The knuckle block of a two-finger hand prosthesis carries the ring and little finger and closes off the empty index and middle places.

Datum: knuckle axis at the ring finger's middle; x to the wrist, y to the little finger, z to the back.
- Fingers: 15 mm wide, at y 0 and 19, raised 10° at rest, bending 90°. Each has a 5.6 mm radius heel, a flat stop shoulder from there to 8.5 mm above the axis, and a sheave reaching 8.8 mm below it, 4 mm wide, at y -2.5 from its middle.
- Axle: 3.9 mm, entering from the little-finger side, with an M3 lock nut.
- Shell wall at x 13; M3 screws reach 4 mm in at y -18.6 and 9.5, z 0.
- Cords, 1 mm, arrive at x 15, z 6 (ring) and z 3 (little). Return elastics, 1.2 mm, end here.
- Thumb: it leaves the shell through an oval collar, 29.5 x 34.5 mm outside where it passes the block, its long axis leaning 45° from the back toward the fingertips, centred at x 17, y -51.6, z -6.5. It points to the thumb side, 33° toward the fingertips and 6° toward the palm.

The palm is 78 mm broad. Load: 30 N backward or sideways, 75 mm out. 150 a year, each to a scan.

Each block follows one wearer's hand, so it is powder-printed in PA12 and the axle's hole is reamed in line. It is 79 mm wide, 26 mm long and 22 mm deep.

Two open bays, 15.6 mm wide, give each finger 0.3 mm of play a side. A 3.4 mm wall stands between them. The bay's upper lip stops the finger at straight: 30 N x 75 mm over a 7.2 mm arm is 310 N, on about 33 mm², or 9 MPa. The back wall stops it when closed.

Behind each knuckle a free way is cut for the sheave and for the taut cord. The elastics are knotted in 3.6 mm wells that open on the back, within reach. The lock nut drops into a slot from the palm side, which keeps it from turning. The index and middle places are only 3 mm deep, so most of the block stays solid there. Its rear corner on the thumb side is scooped out to clear the thumb's collar by 0.25 mm all round. Threaded inserts for the shell's screws go into two 4 mm holes in the rear face.

The part in CadQuery (millimetres):

```python
"""Finger base. The origin is the hand's wrist pivot; the brief's datum lies at (-83.5, 10.6, 7), and the axes run the same way."""

import math
import cadquery as cq

FINGER_LIFT = 10
FINGER_BEND = 90  # knuckle and middle joint
LEAD_IN, GAP = 0.3, 0.3  # chamfer at bores; room between printed faces that move
REAM_STOCK = 0.01  # printed holes come out 0.1 to 0.2 small and are reamed; they are drawn a shade under the reamer
THUMB_W, THUMB_H = 25, 30
THUMB_AT, THUMB_YAW, THUMB_DIP, THUMB_ROLL = (-66.5, -41, 0.5), 33, 6, 45
COLLAR_WALL = 3
COLLAR_DEEP = 40
CORD_BORE = 2
BELL_L = 3.2
SHEATH_BEND, SHEATH_THROAT = {"Ring": (-63, 22.5), "Little": (-62.5, 18.2)}, {"Ring": (-67, 15.5), "Little": (-67, 12.5)}  # x, z behind each knuckle
INSERT_D, INSERT_L = 4, 4  # M3 heat-set insert
BASE_FRONT, BASE_REAR, BASE_LOW, BASE_HIGH, BASE_NEAR, BASE_FAR = -96.5, -70.5, 0.5, 22.8, -38, 41
BASE_BACK = [(10.5, BASE_HIGH, 8), (20, 18.3, 8), (BASE_FAR, 13.5, 4)]  # y, z, radius: the back falls toward the little finger
FINGER_PITCH, RING_Y, KNUCKLE_X, KNUCKLE_Z = 19, 10.6, -83.5, 7
BLIND_BAYS = [(-36.5, -22.5), (-17.5, -3)]  # from y, to y: index and middle places, not fitted
BAY_DEEP, BAY_FLOOR, BAY_ROOF, BAY_BAR_Z, BAY_BAR_D, BAY_COLLAR_D = 3, 1.2, 1.5, 8.5, 2.4, 3.6
BAY_HOLE_X, BAY_HOLE_ASIDE = -87.5, -4  # the unused cord ways start on the base's back
RIB_GROOVES, RIB_GROOVE_W, RIB_GROOVE_DEEP = (-20, 0, RING_Y + FINGER_PITCH / 2), 1, 1.2  # part the walls between the bays into two ribs each
BASE_SCREWS = [(-8, 7), (RING_Y + FINGER_PITCH / 2, 7)]
KNUCKLE_BORE = 4
AXLE_L = 42
AXLE_THREAD_D = 3
AXLE_THREAD_L = 7
AXLE_NUT_AF, AXLE_NUT_T, AXLE_NUT_Y = 5.5, 4, BASE_FAR - AXLE_L - 1.5  # ISO 10511 M3 lock nut, captive in a slot
ELASTIC_KNOT_X, ELASTIC_KNOT_ASIDE, ELASTIC_KNOT_Z, ELASTIC_WELL_D = -78.3, 3.2, {"Ring": 19, "Little": 14}, 3.6  # wells in the base's back
FINGERS = {"Ring": (RING_Y, 35, 27), "Little": (RING_Y + FINGER_PITCH, 27, 23.5)}  # y, proximal and middle length
PROXIMAL_W = 15
KNUCKLE_R = 5.6
SHEAVE_R = 8  # the cord's arm at the knuckle
SHEAVE_W = 4
SHEAVE_RIM = 0.8
SHEAVE_FROM = 205
SHEAVE_TO = 345
PROXIMAL_NECK = 5.4
CORD_Y = 2.5
ELASTIC_D = 1.2
ELASTIC_BORE = 1.8
ELASTIC_KNUCKLE_Y = -1.8
PROXIMAL_CORD_Z = -7.3
SADDLE_BACK = 12
THUMB = cq.Location(THUMB_AT, (0, 0, 1), -THUMB_YAW) * cq.Location((0, 0, 0), (1, 0, 0), 90 + THUMB_DIP)  # in the hand; Z along the thumb
TO_NEAR = cq.Location((0, 0, 0), (1, 0, 0), 90)


def knuckle(finger):
    """A finger's frame in the hand."""
    return cq.Location((KNUCKLE_X, FINGERS[finger][0], KNUCKLE_Z), (0, 1, 0), FINGER_LIFT) * cq.Location((0, 0, 0), (0, 0, 1), 180)


def turned(point, angle):
    c, s = math.cos(math.radians(angle)), math.sin(math.radians(angle))
    return point[0] * c - point[1] * s, point[0] * s + point[1] * c


def at(frame, *point):
    return cq.Vector(*(frame * cq.Location(point)).toTuple()[0])


def route(points):
    """Straights through the points, joined by arcs as wide as there is room for."""
    p, edges = [cq.Vector(q) for q in points], []
    start = p[0]
    for k in range(1, len(p) - 1):
        back, on = p[k - 1] - p[k], p[k + 1] - p[k]
        reach = min(back.Length * (0.9 if k == 1 else 0.47), on.Length * (0.9 if k == len(p) - 2 else 0.47))
        a, b = p[k] + back.normalized() * reach, p[k] + on.normalized() * reach
        edges += [cq.Edge.makeLine(start, a), cq.Edge.makeTangentArc(a, back * -1, b)]
        start = b
    return [*edges, cq.Edge.makeLine(start, p[-1])]


def pipe(points, d):
    """A round rod along that route."""
    start, toward = cq.Vector(points[0]), cq.Vector(points[1])
    profile = cq.Wire.makeCircle(d / 2, start, toward - start)
    return cq.Solid.sweep(profile, [], cq.Wire.assembleEdges(route(points)))


def rod(a, b, d):
    a, b = cq.Vector(a), cq.Vector(b)
    return cq.Solid.makeCylinder(d / 2, (b - a).Length, a, b - a)


def bore(d, y0, y1, x=0, z=0):
    """A pivot hole along Y with a lead-in at both mouths."""
    r, lead = (d - REAM_STOCK) / 2, LEAD_IN
    return (
        cq.Workplane("XY", origin=(x, 0, z))
        .polyline([(0, y0), (r + lead, y0), (r, y0 + lead), (r, y1 - lead), (r + lead, y1), (0, y1)])
        .close()
        .revolve(360, (0, 0), (0, 1))
    )


def channel(points, d, over=1.5):
    """A bore through the points that runs out past both ends."""
    p = [cq.Vector(q) for q in points]
    return pipe([p[0] + (p[0] - p[1]).normalized() * over, *p[1:-1], p[-1] + (p[-1] - p[-2]).normalized() * over], d)


def saddle_crest(finger):
    """Where the cord passes over the saddle in the proximal phalanx."""
    return FINGERS[finger][1] - SADDLE_BACK, CORD_Y, PROXIMAL_CORD_Z


def base_blank():
    """The base's outside, with a lead-in at the end that goes into the socket and a scoop for the thumb."""
    corners = [(BASE_NEAR, BASE_LOW, 2), (BASE_NEAR, BASE_HIGH, 3), *BASE_BACK, (BASE_FAR, BASE_LOW, 3)]
    blank = (
        cq.Workplane("YZ", origin=(BASE_FRONT, 0, 0))
        .polyline([c[:2] for c in corners])
        .close()
        .extrude(BASE_REAR - BASE_FRONT)
    )
    for y, z, radius in corners:
        blank = blank.edges(cq.selectors.NearestToPointSelector(((BASE_FRONT + BASE_REAR) / 2, y, z))).fillet(radius)
    blank = blank.faces("<X").edges().fillet(1)
    blank = blank.faces(">X").edges().chamfer(1.5)
    return blank.cut(thumb_way(COLLAR_WALL - 0.5, COLLAR_DEEP))


def thumb_way(wall, deep):
    """The oval that the wearer's thumb comes out through, grown by wall."""
    return (
        cq.Workplane(cq.Plane(THUMB * cq.Location((0, 0, -deep))))
        .ellipse(THUMB_W / 2 + wall, THUMB_H / 2 + wall, rotation_angle=THUMB_ROLL)
        .extrude(deep + 25)
    )


def sheath_mouth(finger, out=0):
    """The middle of the bell mouth's rim behind the knuckle, or a point further out, in the finger's frame."""
    y = FINGERS[finger][0] - CORD_Y
    bend, throat = (cq.Vector(x, y, z) for x, z in (SHEATH_BEND[finger], SHEATH_THROAT[finger]))
    return cq.Plane(knuckle(finger)).toLocalCoords(throat + (throat - bend).normalized() * (BELL_L + out))


def sheave_room(finger):
    """What base and socket give up for a sheave as it turns, and for its cord as that swings from straight to closed."""
    frame, half = knuckle(finger), CORD_BORE / 2 + GAP
    mouth = sheath_mouth(finger, 1)
    closed_x, closed_z = turned(saddle_crest(finger)[::2], -FINGER_BEND)
    start = SHEAVE_FROM - FINGER_BEND - 3
    reach = SHEAVE_R + SHEAVE_RIM + GAP
    sheave = (
        cq.Workplane(cq.Plane(frame * cq.Location((0, CORD_Y, 0), (0, 1, 0), -start)))
        .moveTo(reach / 2, 0)
        .rect(reach, SHEAVE_W + 2 * GAP)
        .revolve(SHEAVE_TO - start, (0, 0), (0, -1))
    )
    cord = (
        cq.Workplane(cq.Plane(frame * cq.Location((0, CORD_Y, 0)) * TO_NEAR))
        .polyline([(mouth.x + half, mouth.z), (mouth.x - half, mouth.z), (closed_x - 5 * half, closed_z), (2 * half, closed_z)])
        .close()
        .extrude(half, both=True)
    )
    return sheave.union(cord)


def cord_run(finger):
    """A free way through the base for the taut cord, from its sheath's mouth to the sheave"""
    frame, half = knuckle(finger), CORD_BORE / 2 + GAP
    mouth = sheath_mouth(finger)
    groove_x, groove_z = turned((SHEAVE_R, 0), SHEAVE_FROM)
    run_x, run_z = groove_x - mouth.x, groove_z - mouth.z
    return (
        cq.Workplane(cq.Plane(frame * cq.Location((0, CORD_Y, 0)) * TO_NEAR))
        .moveTo((mouth.x + groove_x) / 2, (mouth.z + groove_z) / 2)
        .slot2D(math.hypot(run_x, run_z) + 2 * half, 2 * half, math.degrees(math.atan2(run_z, run_x)))
        .extrude(half, both=True)
    )


def elastic_anchor(finger):
    """From the top of the knuckle's heel to the knot, which is reached from the back of the hand."""
    height = KNUCKLE_R + ELASTIC_D / 2
    return [at(knuckle(finger), 0, ELASTIC_KNUCKLE_Y, height), at(knuckle(finger), -3.2, 0.4 - ELASTIC_KNOT_ASIDE, height),
            cq.Vector(ELASTIC_KNOT_X, FINGERS[finger][0] + ELASTIC_KNOT_ASIDE, ELASTIC_KNOT_Z[finger])]


part = base_blank()
for y0, y1 in BLIND_BAYS:
    middle, low, high = (y0 + y1) / 2, BASE_LOW + BAY_FLOOR, BASE_HIGH - BAY_ROOF
    bay = (
        cq.Workplane("YZ", origin=(BASE_FRONT, middle, (low + high) / 2))
        .rect(y1 - y0, high - low)
        .extrude(BAY_DEEP)
        .edges("|X")
        .fillet(1)
    )
    bar_x = BASE_FRONT + BAY_DEEP - 1
    part = (
        part.cut(bay)
        .union(rod((bar_x, y0 - 0.5, BAY_BAR_Z), (bar_x, y1 + 0.5, BAY_BAR_Z), BAY_BAR_D))
        .union(rod((bar_x, middle, BAY_BAR_Z), (bar_x, y1 + 0.5, BAY_BAR_Z), BAY_COLLAR_D))
        .cut(pipe([(BAY_HOLE_X, middle + BAY_HOLE_ASIDE, BASE_HIGH + 1), (BAY_HOLE_X, middle + BAY_HOLE_ASIDE, 13), (BAY_HOLE_X - 1.5, middle, 5),
                   (BASE_FRONT + BAY_DEEP - 0.8, middle, low + 1.5)], CORD_BORE))
    )

part = part.cut(
    cq.Workplane("XY")
    .pushPoints([(BASE_FRONT, y) for y in RIB_GROOVES])
    .box(2 * RIB_GROOVE_DEEP, RIB_GROOVE_W, 3 * BASE_HIGH)
)

for finger, roof in (("Ring", 8.8), ("Little", 15)):  # open bays: the lip stops the finger at straight, the back wall when closed
    bay = (
        cq.Workplane(cq.Plane(knuckle(finger) * TO_NEAR))
        .polyline([(0, roof), (0, 0), (-PROXIMAL_NECK, 0), (-PROXIMAL_NECK, -14), (16, -14), (16, roof - 1.1)])
        .close()
        .extrude(PROXIMAL_W / 2 + GAP, both=True)
        .moveTo(0, 0)
        .circle(KNUCKLE_R + GAP)
        .extrude(PROXIMAL_W / 2 + GAP, both=True)
    )
    anchor = elastic_anchor(finger)
    part = (
        part.cut(bay)
        .cut(channel(anchor, ELASTIC_BORE, 0.5))
        .cut(rod(anchor[-1] - cq.Vector(0, 0, 1.5), anchor[-1] + cq.Vector(0, 0, 6), ELASTIC_WELL_D))
        .cut(sheave_room(finger))
        .cut(cord_run(finger))
    )

part = part.cut(bore(KNUCKLE_BORE, AXLE_NUT_Y - 1, BASE_FAR, KNUCKLE_X, KNUCKLE_Z))
part = part.cut(rod((KNUCKLE_X, AXLE_NUT_Y - 1, KNUCKLE_Z), (KNUCKLE_X, AXLE_NUT_Y - AXLE_THREAD_L + 0.5, KNUCKLE_Z), AXLE_THREAD_D + 0.4))

# the axle's nut goes in from the palm side
nut_half = AXLE_NUT_AF / 2 + 0.15
nut_shoulder, nut_tip = nut_half * math.tan(math.radians(30)), nut_half / math.cos(math.radians(30))
part = part.cut(
    cq.Workplane("XZ", origin=(KNUCKLE_X, AXLE_NUT_Y + 0.15, KNUCKLE_Z))
    .polyline([(-nut_half, -KNUCKLE_Z), (nut_half, -KNUCKLE_Z), (nut_half, nut_shoulder), (0, nut_tip), (-nut_half, nut_shoulder)])
    .close()
    .extrude(AXLE_NUT_T + 0.3)
)

for y, z in BASE_SCREWS:
    part = part.cut(rod((BASE_REAR, y, z), (BASE_REAR - INSERT_L - 0.8, y, z), INSERT_D))

result = part
```
